A moving carriage carries an air valve block and a vacuum ejector, and both need an upright mounting. The carriage's top is flat, with two M4 threads 100 mm apart along a line. Take the midpoint of that line as datum.

The two units hang on a vertical face 20 mm to one side of the line, and overhang the threads. Each has two M3 threads 40 mm apart, 27 mm above the carriage. The valve block's pair is centred 32 mm to the rear of the datum and the ejector's 31 mm to the front. The lowest unit ends 9 mm above the carriage, the highest body 47 mm above it, not counting its coil sockets.

Together with their fittings they weigh about 0.23 kg. An emergency stop brakes them at 58 m/s², square to the face. One per machine, 50 a year.

An angle gives the upright face and the foot in one piece. I laser-cut it from 2 mm DC01, fold it once and zinc-plate it.

It is 120 long, enough for the outermost unit holes at 52 mm from the middle. The upright is 49 high and backs the full height of both bodies. In a stop the units push with 0.23 × 58 = 13 N at 27 mm, or 0.36 N m. Along the fold that is 360/(120 × 2²/6) = 4.5 MPa, so 2 mm is ample.

The foot is 32 wide and lies under the units. With an M4 button head on it, it stands about 4 mm high, below their 9 mm. The foot is screwed down first, through 4.5 mm holes; the units follow, through 3.4 mm holes.

CAD program (build123d, mm):

```python
"""Valve bracket. The origin is under the upright's back, 22 mm to the left of the datum between the carriage's threads; x points right, y to the rear."""

from collections import namedtuple
from build123d import *

RIGHT = (1, 0, 0)
UP = (0, 0, 1)
Holes = namedtuple("Holes", "kind d depth along at blind", defaults=[False])  # kind: cut, drill, sink, ream or tap
BED_Z = 960
BED_T = 6
DECK_Z = BED_Z + BED_T
BEAM_H = 40
BEAM_TOP = DECK_Z + BEAM_H
RAIL_PAD_T = 6
SEAT_DEPTH = 3
BLOCK_H = 28
RAIL_Z = BEAM_TOP + RAIL_PAD_T - SEAT_DEPTH
SHEET_T = 2
CAR_T = 20
BLOCK_SEAT_DEPTH = 4
CAR_Z = RAIL_Z + BLOCK_H - BLOCK_SEAT_DEPTH
CAR_TOP = CAR_Z + CAR_T
FIN_Y = -195
FIN_L = 120
FIN_H = 49
FIN_FOOT = 32
ISLAND_Y, EJECTOR_Y, VALVE_Z = -163, -226, 1080


def aim(at, way, x=None):
    """The place at a point whose z axis points the given way."""
    return Location(Plane(origin=at, z_dir=way, x_dir=x))


def rod(d, length, along, *at, mode=Mode.ADD):
    with Locations(*[aim(p, along) for p in at]):
        Cylinder(d / 2, length, align=(Align.CENTER, Align.CENTER, Align.MIN), mode=mode)


def bore(d, length, along, *at):
    rod(d, length, along, *at, mode=Mode.SUBTRACT)


def folded(plane, length, t, *corners, r=None):
    """Sheet folded along a line through the middle of its thickness; the inner radius is r, or one thickness."""
    with BuildSketch(plane) as section:
        with BuildLine():
            FilletPolyline(*corners, radius=(r or t) + t / 2)
        trace(line_width=t)
    extrude(section.sketch, amount=length, dir=plane.z_dir)


def grid(xs, ys, zs):
    return [(x, y, z) for x in xs for y in ys for z in zs]


def both(half, middle=0):
    return (middle - half, middle + half)


def moved(points, by):
    return [tuple(Vector(p) + Vector(by)) for p in points]


FIN_FOOT_HOLES = grid([22], both(50), [0])
VALVE_THREADS = [Holes("tap", 3, 6, RIGHT, grid([0], both(20), [0]))]

m = SHEET_T / 2
with BuildPart() as p:
    folded(Plane.XZ.offset(-FIN_L / 2), FIN_L, SHEET_T, (FIN_FOOT, m), (m, m), (m, FIN_H))
    bore(4.5, SHEET_T, UP, *FIN_FOOT_HOLES)
    for y in (ISLAND_Y, EJECTOR_Y):
        bore(3.4, SHEET_T, RIGHT, *moved(VALVE_THREADS[0].at, (0, y - FIN_Y, VALVE_Z - CAR_TOP)))

result = p.part
```
